Two of these stand on the hull of a tracked carrier, one toward each end, and carry a flat 8 mm plate on which the load deck slides.

Datum: hull centre, at roof level.
- The hull is 320 wide. Its strong members are the side plates, whose upper edges lie at y = 155 to 160.
- The carried plate's underside is at z = 92. It's held from above by three M8 countersunk screws at x = 200, y = 0 and ±105.
- A battery cover ends at x = 235, and a control box starts at x = 250.
- Deck parts slide past at y = ±149 and beyond, above z = 68. With the deck open, a bar comes to x = 249 between z = 72 and 90.

Worst case, 1500 kg on 45°: up to 11 kN down at x = 197, and 5.2 kN lengthwise at the top. Outdoor use; 300 a year.

The upright has only the 15 mm between battery cover and control box, so I fold one 10 mm S355 plate into an angle: upright at x = 240 to 250, flange turned inward over the battery cover. It is laser-cut, bent once, and welded to the hull.

The foot is 320 mm wide and stands across both side plates, so the load goes into their edges and not into the roof sheet. Higher up the plate narrows to 290 mm, which clears the sliding deck parts by 4 mm on each side.

The outside bend radius is 35 mm. A sharp corner at x = 250 would hit the deck's bar at 249; the curve clears it by about 2 mm.

The load acts 48 mm inside the upright: 11 kN x 48 = 528 N m, over 290 x 10² / 6 = 4833 mm³, gives 109 MPa. The lengthwise push bends this upright the other way. The flange's 10 mm also takes the three M8 threads.

The part in FreeCAD (millimetres):

```python
"""Pedestal. Carries the saddle, the 8 mm plate under the deck, across to the hull's sides. Here z counts from the ground: the roof, the brief's z = 0, is at 345."""

import math

import FreeCAD as App
import Part
from FreeCAD import Vector

PLATE = 5
HULL_Y = 160
ROOF_Z = 345
PEDESTAL_X, PEDESTAL_T, PEDESTAL_R, PEDESTAL_FLANGE, PEDESTAL_Y = 250, 10, 35, 65, 145
DECK_Z = 458
UNDER_DECK = DECK_Z - PLATE
STRIP = (100, 34, 8)
SADDLE = (580, 254, 8)
SADDLE_TOP = UNDER_DECK - STRIP[2]
SADDLE_Z = SADDLE_TOP - SADDLE[2]
SADDLE_SCREWS = [(x, y) for x in (-200, 200) for y in (-105, 0, 105)]
PEDESTAL_HOLES = SADDLE_SCREWS[3:]


def folded(x, z, foot, flange, r, t, y):
    """The section of a folded sheet, from the corner and radius of its outer face."""
    cx, cz = x - r, z - r

    def bend(radius):
        k = radius * math.sqrt(0.5)
        return Part.Arc(Vector(cx + radius, y, cz), Vector(cx + k, y, cz + k), Vector(cx, y, cz + radius)).toShape()

    def line(a, b):
        return Part.LineSegment(Vector(a[0], y, a[1]), Vector(b[0], y, b[1])).toShape()

    edges = [
        line((x, foot), (x, cz)),
        bend(r),
        line((cx, z), (x - flange, z)),
        line((x - flange, z), (x - flange, z - t)),
        line((x - flange, z - t), (cx, z - t)),
        bend(r - t),
        line((x - t, cz), (x - t, foot)),
        line((x - t, foot), (x, foot)),
    ]
    return Part.Face(Part.Wire(edges))


half = [(HULL_Y, ROOF_Z), (HULL_Y, ROOF_Z + 12), (PEDESTAL_Y, ROOF_Z + 40), (PEDESTAL_Y, SADDLE_Z + 1)]
corners = half + [(-y, z) for y, z in half[::-1]]
outline = Part.Face(Part.makePolygon([Vector(0, y, z) for y, z in corners + corners[:1]]))

section = folded(PEDESTAL_X, SADDLE_Z, ROOF_Z, PEDESTAL_FLANGE, PEDESTAL_R, PEDESTAL_T, -HULL_Y)
part = section.extrude(Vector(0, 2 * HULL_Y, 0))
part = part.common(outline.extrude(Vector(2 * PEDESTAL_X, 0, 0)))
part = part.cut([Part.makeCylinder(8 / 2, PEDESTAL_T, Vector(x, y, SADDLE_Z - PEDESTAL_T)) for x, y in PEDESTAL_HOLES])

result = part.removeSplitter()
Part.show(result)
```
